Two hardened rollers lock an air clamp by pressing upward against the roof of an aluminium guide. The roof would dent, so a separate piece must take the contact.

- Datum: nose face y, midplane x, rod line z, in mm
- Rollers: 15 diameter, 6 wide with 5.2 in contact, at x ±9.1
- They stop at y 18.5 with 2,750 N each; behind y 28 each carries under 500 N
- Running face at z 7.55; solid aluminium above it up to at least z 16 from y 6.5 to 28, but for two blind M6 holes at x ±11.25, y 30, which come down to z 10
- The piece enters from the nose through an opening 25.8 wide and 12 high with full-round ends, then a guide 25 wide
- The body's flanks, at x ±16, can be drilled for fastening
- It must not drop when the rollers leave
- Greased; one million strokes; 1,200 a year

A 15 mm roller pressing 2,750 N over 5.2 mm gives about 1,600 MPa of contact pressure. That needs hardened steel, so the plate is milled from O1, drilled, hardened and ground on both faces.

At 24.9 × 19.9 mm it fits the 25 mm guide and takes the full contact of both rollers from their stop back to about y 21.8. From there to about y 27 they pass gradually onto the aluminium. Its ends are fully rounded, so a milling cutter can make the matching seat. Over its whole face the 5,500 N becomes about 13 MPa on the aluminium.

The entry limits thickness. At 4 mm the plate passes the round-ended opening with 0.1 mm a side; at 5 mm it would jam.

A spring pin from each flank holds it up. The holes are 1.5 mm across and 7.5 mm deep at mid-thickness, leaving 1.25 mm of steel above and below. Larger holes would thin the steel under the loaded rollers.

The part in CadQuery (millimetres):

```python
"""Support plate. Its origin is the middle of the running face, at x 0, y 18, z 7.55 of the brief; z points up, into the roof."""

import cadquery as cq

GUIDE_X = 12.5
GUIDE_R = 10
SUPPORT_T = 4
SUPPORT_PLAY = 0.1
SUPPORT_W, SUPPORT_L = 2 * GUIDE_X - SUPPORT_PLAY, 2 * GUIDE_R - SUPPORT_PLAY
SPRING_PIN_D = 1.5
SPRING_PIN_HOLE = 7.5


plate = cq.Workplane("XY").slot2D(SUPPORT_W, SUPPORT_L).extrude(SUPPORT_T)
for side in (-1, 1):
    plate = plate.cut(
        cq.Workplane("YZ", origin=(side * SUPPORT_W / 2, 0, SUPPORT_T / 2))
        .circle(SPRING_PIN_D / 2)
        .extrude(-side * SPRING_PIN_HOLE)
    )

result = plate
```
